An operator should be able to read a carriage's position against marks on the side of the track's beam. The pointer hangs from the carriage's flat underside, where two M5 threads lie 30 mm out from the beam's face and 20 mm apart along the track; that underside ends 50 mm out. The marks lie 83 mm below it and may stand 5 mm proud of the beam. The carriage runs at 1 m/s and can brake at 6 m/s². Each track has three, so 120 are made a year.

The reading is taken at the tip, so the tip has to stay put and stand close to the marks. I cut the pointer from 3 mm DC01 and bend it once into a foot and a blade. White powder coat makes it easy to see.

The blade's inner face runs 10.5 mm from the beam, more than 5 mm clear of raised marks. It is 40 mm wide for its upper half, then tapers to a 1 mm tip exactly 83 mm down. The width lies along the track, the direction in which braking would bend it.

The foot is 29.5 mm long, measured over the bend, and ends inside the carriage's outline, where nothing catches on it. Two 5.5 mm holes, 20 mm apart along the track, stop the pointer from swivelling and leave a little play for setting it.

The model, in CadQuery:

```python
"""Pointer.

x runs outward from the middle of the blade's thickness, which hangs 12 mm from the beam's face; y runs along the track, z up from the carriage's underside.
"""

import cadquery as cq

POINTER_X, POINTER_W, POINTER_H, POINTER_TIP, POINTER_FOOT = 187, 40, 83, 40, 28
UNDER_SCREW_X, UNDER_SCREW_Y = 205, 10  # the M5 threads: x, like POINTER_X, from the track's middle, 175 inside the beam's face; y is half their pitch
STRIP_T = 3


def folded(plane, foot, drop, t):
    """The section of a sheet with a level foot and a hanging blade, bent to an inside radius of one thickness."""
    return (
        cq.Workplane(plane)
        .moveTo(foot, 0)
        .lineTo(1.5 * t, 0)
        .tangentArcPoint((-t / 2, -2 * t), relative=False)
        .lineTo(-t / 2, drop)
        .lineTo(t / 2, drop)
        .lineTo(t / 2, -2 * t)
        .tangentArcPoint((1.5 * t, -t), relative=False)
        .lineTo(foot, -t)
        .close()
    )


pointer = folded("XZ", POINTER_FOOT, POINTER_TIP - POINTER_H, STRIP_T).extrude(POINTER_W / 2, both=True)

tip = (
    cq.Workplane("YZ")
    .polyline([(-POINTER_W / 2, POINTER_TIP - POINTER_H), (-0.5, -POINTER_H), (0.5, -POINTER_H), (POINTER_W / 2, POINTER_TIP - POINTER_H)])
    .close()
    .extrude(STRIP_T / 2, both=True)
)

screw_holes = (
    cq.Workplane("XY")
    .pushPoints([(UNDER_SCREW_X - POINTER_X, y) for y in (-UNDER_SCREW_Y, UNDER_SCREW_Y)])
    .circle(5.5 / 2)
    .extrude(-STRIP_T)
)

result = pointer.union(tip).cut(screw_holes)
```
